Two of these carry the front of a 240 kg motor on a machine bed; that makes 800 a year. Take the bed bolt's centre on the sole as zero, x outward, y along the motor, z up.

The M12 bed bolt goes in from above and is reached from the outer side. The motor's axis is at x = -127, z = 160, and its round body has a radius of 133. A 10 mm tie rod runs along the body at x = -28.4, z = 61.4, and two fins just below the rod reach out to a radius of 145. The body offers two flat pads that face down. One is at z = 96 and reaches out to x = 8, with M8 threads 18 deep at x = 0, y = ±28. The other is at z = 32, from x = -73 to -50, with an M8 thread 13 deep at x = -58. The sheet metal around the foot leaves 106 along y, and 24 outward.

The worst load is 3.5 kN down, with coolant about. The foot must come off without stripping the motor.

The shape has to reach two pads at different heights and leave a hollow for the bed bolt, which suits a sand casting in iron. Sole, top and toe are milled.

A pocket 82 mm long opens outward, with its floor about 14 mm above the sole, so the M12 bolt drops into its 14 mm hole from the side. End walls of about 10 mm are left. Where the pocket's roof begins they offer about 760 mm², so 3.5 kN gives under 5 MPa.

The back slopes away from the round body, and clears the tie rod by 2.6 mm and the fins by 3 mm. All three M8 screws go in from below through 14 mm holes, with their heads at 76 mm under the high pad and 13 mm under the toe. The foot therefore comes off downward. It is 102 mm long at the outer face and tapers inward for draft.

The part in CadQuery (millimetres):

```python
"""Front foot."""

import math
import cadquery as cq

DRAFT = 1.5
CLEARANCE = {3: 3.4, 4: 4.5, 5: 5.5, 6: 6.6, 8: 9.0, 10: 11.0}
FOOT_L = 102
FOOT_HOLE_D = 14
FOOT_OUT, FOOT_H, TOE_H, TOE_IN = 21, 96, 32, -68
FOOT_BACK = [(-7, FOOT_H), (-17, 80), (-17, 62), (-47, TOE_H)]
# a third number rounds that corner
FOOT_POCKET_L, FOOT_POCKET = 82, [(22, 13.5), (-24, 15, 5), (-24, 46, 5), (-9, 61, 3), (22, 62)]
FOOT_STOCK, TOE_STEP_X = 3, -43
FOOT_SCREW_SPAN, FOOT_SCREW_Z, TOE_SCREW_X, TOE_SCREW_Z = 56, 76, -58, 13

FOOT_SCREWS = [(0, side * FOOT_SCREW_SPAN / 2) for side in (-1, 1)]
TOE_SCREW = [(TOE_SCREW_X, 0)]


def drill(places, diameter, depth):
    """Holes going up from the sole, as a tool to cut with."""
    return cq.Workplane("XY").pushPoints(places).circle(diameter / 2).extrude(depth)


def both_sides(half):
    return [(x, -y) for x, y in half] + half[::-1]


def drafted_plan(length, draft):
    """A foot seen from above: it narrows inward from its outer face."""
    narrow = length / 2 - (FOOT_OUT - TOE_IN + 1) * math.tan(math.radians(draft))
    return cq.Workplane("XY").polyline(both_sides([(TOE_IN, narrow), (FOOT_OUT + 1, length / 2)])).close()


def foot_pocket():
    pocket = cq.Workplane("XZ").polyline([p[:2] for p in FOOT_POCKET]).close().extrude(FOOT_L, both=True)
    for x, z, radius in (p for p in FOOT_POCKET if len(p) == 3):
        pocket = pocket.edges(cq.selectors.NearestToPointSelector((x, 0, z))).fillet(radius)
    pocket = pocket.intersect(drafted_plan(FOOT_POCKET_L, 2).extrude(FOOT_H, both=True))
    return pocket.faces("<Y or >Y").edges("not >X").fillet(2.5)


def foot_section(stock, lean=0.0):
    """A foot seen from the front. The casting has stock on sole, top and toe, which leans by so much a millimetre for draft."""
    (top_x, _), *back, (toe_x, _) = FOOT_BACK
    extra = lambda x: stock + lean * (x - TOE_IN)
    return cq.Workplane("XZ").polyline([
        (TOE_IN, -extra(TOE_IN)), (FOOT_OUT, -extra(FOOT_OUT)), (FOOT_OUT, FOOT_H + extra(FOOT_OUT)), (top_x, FOOT_H + extra(top_x)),
        *back, (toe_x + extra(toe_x), TOE_H + extra(toe_x)), (TOE_IN, TOE_H + extra(TOE_IN)),
    ]).close()


def front_foot_body():
    body = foot_section(FOOT_STOCK - 1, 0.02).extrude(FOOT_L, both=True)
    return body.intersect(drafted_plan(FOOT_L, DRAFT).extrude(2 * FOOT_H, both=True))


casting = front_foot_body().cut(foot_pocket())
bolt_hole = FOOT_HOLE_D

result = (
    casting
    .intersect(cq.Workplane("XY").box(2 * FOOT_L, 2 * FOOT_L, FOOT_H, centered=(True, True, False)))
    .cut(
        cq.Workplane("XY", origin=(TOE_STEP_X - FOOT_L / 2, 0, TOE_H))
        .box(FOOT_L, 2 * FOOT_L, FOOT_H, centered=(True, True, False))
    )
    .cut(drill([(0, 0)], bolt_hole, TOE_H))
    .cut(drill(FOOT_SCREWS, FOOT_HOLE_D, FOOT_SCREW_Z))
    .cut(drill(TOE_SCREW, FOOT_HOLE_D, TOE_SCREW_Z))
    .cut(drill(FOOT_SCREWS + TOE_SCREW, CLEARANCE[8], FOOT_H))
)
```
